On the thumb cuff of a hand exoskeleton, a rubber band 9 mm wide and 1.2 mm thick has to be gripped at any length and released with one fingertip. The gripping piece turns on a 2 mm grooved pin, 2.15 mm across its ridges, between two flanges 12.3 mm apart; the band lies on a flat bed 4.5 mm from the pin's axis, starts 0.3 mm from one flange, and is pulled past the pin with up to 24 N. Beside the other flange a torsion spring, 4.6 mm across and 4.2 mm long, sits on the pin and gives 26 N mm at 40° of preload, its free leg pushing away from the bed about 4 mm beyond the pin on the loaded side, and the cuff stops the piece after 22° of opening, by when the band must be free; 20 a year, against skin and sweat.

The band's own pull should do the gripping, so I use a cam. Its nose touches the band 23° short of dead centre, on the slack side. Pull drags the nose toward dead centre and tightens it, provided that the rubber's friction is above 1.6 / 3.7 = 0.43. Closed, the nose presses 0.4 mm into the band. The spring alone gives 26 / 1.6 = 16 N there, enough to start the grip. After 22° of opening the nose stands about 0.3 mm clear.

A tail reaches some 10 mm from the pin, and about 3 N at its end, rising to 4 N, lifts it once the band is slack. On the other side a heel carries a 2.6 mm peg, which runs beside the spring and takes its leg.

The body is 7.3 mm wide, because the spring needs the rest of the gap. Its 2.3 mm bore clears the pin's ridges by 0.15 mm, which a print can lose, so a 2.3 mm drill goes through it after printing. It then turns freely on the pin, with 1.6 mm of wall. Powder-printed PA12 makes cam, tail and peg in one piece.

The model, in OpenSCAD:

```openscad
/*
Buckle cam, drawn where it sits in the cuff.

The pin's axis runs along y at x = 15, z = 7. The bed lies at x = 10.5, the flanges' inner faces at y = 19 and 31.3, and the band is pulled toward +z.
*/

$fn = 96;

DOWEL_D = 2;
BAND_FROM = 22;
BAND_W = 9;
CAM_AT = [15, 7];
CAM_R = 2.8;
CAM_FROM = 23.7;
SPRING_FROM = 19.3;

// Circles of the outline, each [x, z, r]
CAM_TAIL = [16.5, -2, 1.3];
CAM_HEEL = [CAM_AT[0] + 0.4, CAM_AT[1] + 4, 1.3];
CAM_NOSE = [CAM_AT[0] - 1.9, CAM_AT[1] - 1.6, 1.8];  // 23 degrees short of dead centre: the band's pull draws it tighter

module disc(c) {
    translate([c[0], c[1]]) circle(r = c[2]);
}

// Stands an x-z profile at y; it extrudes toward -y.
module along(y) {
    translate([0, y, 0]) rotate([90, 0, 0]) children();
}

module outline() {
    hull() {
        disc(CAM_TAIL);
        disc(CAM_HEEL);
        disc(CAM_NOSE);
        // Only the +x half: a whole disc would bulge through the flat from heel to nose.
        intersection() {
            disc([CAM_AT[0], CAM_AT[1], CAM_R]);
            translate([CAM_AT[0], CAM_AT[1] - CAM_R - 1]) square([CAM_R + 1, 2 * CAM_R + 2]);
        }
    }
}

module cam() {
    difference() {
        along(BAND_FROM + BAND_W) union() {
            linear_extrude(BAND_FROM + BAND_W - CAM_FROM) outline();
            // The heel runs on as the spring's rod.
            linear_extrude(BAND_FROM + BAND_W - SPRING_FROM) disc(CAM_HEEL);
        }
        along(SPRING_FROM + 20)
            translate([CAM_AT[0], CAM_AT[1], 0]) cylinder(d = DOWEL_D + 0.3, h = 20);
    }
}

cam();
```
